Where a robot's arm bends at the shoulder, its cables come out of the joint and turn into the next link. This cover closes that space and comes off for repairs.

- Link face, datum at the bend axis, x along the link: a circle of radius 84 and a tail 120 mm wide that ends at x = 128 with 16 mm corners, joined by 110 mm radii.
- M4 threads in the face at (-70, ±29), (-16, ±74), (52, ±60) and (119, ±36).
- Beneath it: a cable clamp at x = 79, 16 mm high and 47 mm wide over its feet.
- A rubber gasket 1 mm thick lies between, with 7.4 mm holes at the screws; it must end up 0.8 mm thick however hard the screws are tightened.
- No screw head may stand out. Oily dust, knocks from parts, 5 to 40 °C.
- 600 a year.

ABS takes knocks and can be coloured through, and 600 a year of one small shape carries an injection mould. The shell has a 3 mm wall and stays 1 mm inside the link's edge.

Its top is 21 mm high over the joint and the clamp, which leaves 18 mm inside, or 18.8 above the link with the gasket fitted. The clamp needs 16. Towards the tail's end the top falls to 17 mm.

Each of the eight screws sits in a 9 mm slot that runs out to the edge, so its head is sunk and the mould needs no slide. Under the head is a solid seat 4.5 mm thick. That is more than the wall, so sink marks are possible there.

Below each seat a 7 mm stop stands out by 0.8 mm and meets the metal. The screws then clamp plastic on metal, and the gasket is squeezed by a fifth every time. Sides, ends, slots and holes all have draft.

The part in CadQuery (millimetres):

```python
"""Underarm cover. The bend axis is z, and x runs along the link; z = 0 is the underside on the gasket, 0.8 mm above the link's face."""

import math
import cadquery as cq

CLEAR = {3: 3.4, 4: 4.5, 5: 5.5, 6: 6.6, 16: 18}


class Plan:
    """A keyhole outline: a circle round the bend axis, and a straight tail along x."""
    r = 84
    half = 60
    length = 128
    corner = 16
    waist = 110
    screws = ((-70, 29, 157), (-16, 74, 102), (52, 60, 62), (119, 36, 0))  # x, y and outward direction of the cover's screws on one side


DOME = ((0, 21, 2.6), (50, 21, 2.6), (95, 21, 3), (127, 17, 3.5))
COVER_INSET, COVER_WALL, COVER_SEAT, COVER_POCKET, COVER_SCREW = 1, 3, 4.5, 9, 4
GASKET_SET = 0.8
COVER_STOP = 7


def section(x, half, high, power, draft):
    """The outline across x: widest at z = 0, a superellipse above, closed by a straight line."""
    lean = min(draft * high, 0.6 * half)
    turns = [k * math.pi / 400 for k in range(401)]
    rise = [abs(math.sin(t)) ** (2 / power) if 0 < k < 400 else 0 for k, t in enumerate(turns)]
    fine = [cq.Vector(x, (half - lean * r) * math.copysign(abs(math.cos(t)) ** (2 / power), math.cos(t)), high * r) for t, r in zip(turns, rise)]
    run = [0]
    for a, b in zip(fine, fine[1:]):
        run.append(run[-1] + (b - a).Length)
    points = [fine[0]]
    for k in range(1, 12):
        s = run[-1] * k / 12
        i = sum(d <= s for d in run) - 1
        points.append(fine[i] + (fine[i + 1] - fine[i]) * ((s - run[i]) / (run[i + 1] - run[i])))
    points.append(fine[-1])
    ways = [cq.Vector(0, -lean, way * high).normalized() * (run[-1] / 12) for way in (1, -1)]
    return cq.Wire.assembleEdges([
        cq.Edge.makeSpline(points, tangents=ways, parameters=list(range(13)), scale=False),
        cq.Edge.makeLine(cq.Vector(x, half, 0), cq.Vector(x, -half, 0)),
    ])


def even(rows, count):
    """Rows at even steps, on curves that pass through the given ones and never overshoot them."""
    steps = [math.hypot(b[0] - a[0], max(abs(v - u) for u, v in zip(a[1:3], b[1:3]))) for a, b in zip(rows, rows[1:])]
    rates = [[(v - u) / h for u, v in zip(a, b)] for a, b, h in zip(rows, rows[1:], steps)]
    slopes = [rates[0], *([2 * p * q / (p + q) if p * q > 0 else 0 for p, q in zip(a, b)] for a, b in zip(rates, rates[1:])), rates[-1]]
    out = []
    for i in range(count):
        s, k = i * sum(steps) / (count - 1), 0
        while k < len(steps) - 1 and s > steps[k]:
            s, k = s - steps[k], k + 1
        t, h = s / steps[k], steps[k]
        out.append([(1 + 2 * t) * (1 - t) ** 2 * a + t * (1 - t) ** 2 * h * p + t * t * (3 - 2 * t) * b + t * t * (t - 1) * h * q for a, b, p, q in zip(rows[k], rows[k + 1], slopes[k], slopes[k + 1])])
    return out


def body(rows, draft, count):
    """A smooth solid along x through rows of (x, half width, top, fullness)."""
    rows = even(rows, count)
    near = [(rows[max(k - 1, 0)], rows[min(k + 1, count - 1)]) for k in range(count)]
    steep = [min(math.hypot(1, (b[1] - a[1]) / (b[0] - a[0])), 4) for a, b in near]
    wires = [section(*row, math.tan(math.radians(draft)) * s) for row, s in zip(rows, steep)]
    return cq.Workplane(obj=cq.Solid.makeLoft(wires))


def half_width(plan, x):
    """Of a keyhole's waist and tail at x."""
    meet = math.sqrt((plan.r + plan.waist) ** 2 - (plan.half + plan.waist) ** 2)
    if x >= meet:
        return plan.half
    if x > meet * plan.r / (plan.r + plan.waist):
        return plan.half + plan.waist - math.sqrt(plan.waist ** 2 - (meet - x) ** 2)
    return math.sqrt(plan.r ** 2 - x * x)


def spun(points):
    """The solid of revolution about z through (radius, height) points."""
    return cq.Workplane("XZ").polyline(points).close().revolve(360, (0, 0), (0, 1))


def dome(wall=0):
    """The cover's outer body, or with wall the room under it; both reach a little below z = 0."""
    plan, heights = Plan, DOME
    inset, edge, sink = COVER_INSET + wall, plan.corner - COVER_INSET - wall, 1 if wall else 0.5
    r, end = plan.r - inset, plan.length - inset

    def row(x, half, top=1, drop=0):
        k = min(max(sum(h[0] <= x for h in heights) - 1, 0), len(heights) - 2)
        t = min(max((x - heights[k][0]) / (heights[k + 1][0] - heights[k][0]), 0), 1)
        height, n = (a + (b - a) * t for a, b in zip(heights[k][1:], heights[k + 1][1:]))
        return x, half, (height - wall + sink) * top - drop, n

    arc = [(f, math.sqrt(1 - f * f)) for f in (0.12, 0.25, 0.4, 0.55, 0.7, 0.82, 0.92, 0.98, 1)]
    rows = [row(-r * back, r * f, top=f ** 0.85) for f, back in arc]
    rows += [row(x, half_width(plan, x) - COVER_INSET - wall * math.hypot(1, half_width(plan, x + 1) - half_width(plan, x))) for x in range(10, int(end - edge) - 5, 10)]
    rows += [row(end - edge + edge * on, plan.half - inset - edge * (1 - f), drop=edge * (1 - f) * 0.8) for f, on in arc[:1:-2]]
    rows.append(row(end, plan.half - inset - edge * 0.85, drop=edge * 0.85))

    solid = body(rows, draft=2, count=36).translate((0, 0, -sink))
    for x, turn in ((end, 0), (-rows[0][0], 180)):  # draft on both ends
        solid = solid.cut(
            cq.Workplane("XY")
            .box(9.1, 160, 43, centered=False)
            .translate((-0.1, -80, -3))
            .rotate((0, 0, 0), (0, 1, 0), -1.5)
            .translate((x, 0, -sink))
            .rotate((0, 0, 0), (0, 0, 1), turn)
        )
    return solid


def at_screws(tool):
    """A copy of the tool at each of the cover's screws, its x pointing outward."""
    places = [cq.Location((x, s * y, 0), (0, 0, 1), s * way) for x, y, way in Plan.screws for s in (1, -1)]
    return cq.Workplane("XY").newObject([tool.val().moved(place) for place in places])


def scallops(width, z):
    """A drafted slot from each of the cover's screws out to its edge."""
    return at_screws(
        cq.Workplane("XY", origin=(0, 0, z))
        .center(10, 0)
        .slot2D(20 + width, width)
        .extrude(26, taper=-3)
    )


def cover_pin():
    """A screw's hole, with draft."""
    return spun([(0, -1), (CLEAR[COVER_SCREW] / 2 + 0.15, -1), (CLEAR[COVER_SCREW] / 2, COVER_SEAT), (0, COVER_SEAT)])


def cover_stop():
    return spun([(0, -GASKET_SET), (COVER_STOP / 2 - 0.05, -GASKET_SET), (COVER_STOP / 2, 0), (0, 0)])


cover_outside = dome().cut(scallops(COVER_POCKET, COVER_SEAT))
cover_room = dome(COVER_WALL).cut(scallops(COVER_POCKET + 4, -2))

cover = (
    cover_outside
    .cut(cover_room)
    .cut(cq.Workplane("XY", origin=(0, 0, -2.5)).box(400, 400, 5))
    .union(at_screws(cover_stop()))
    .cut(at_screws(cover_pin()))
)

result = cover
```
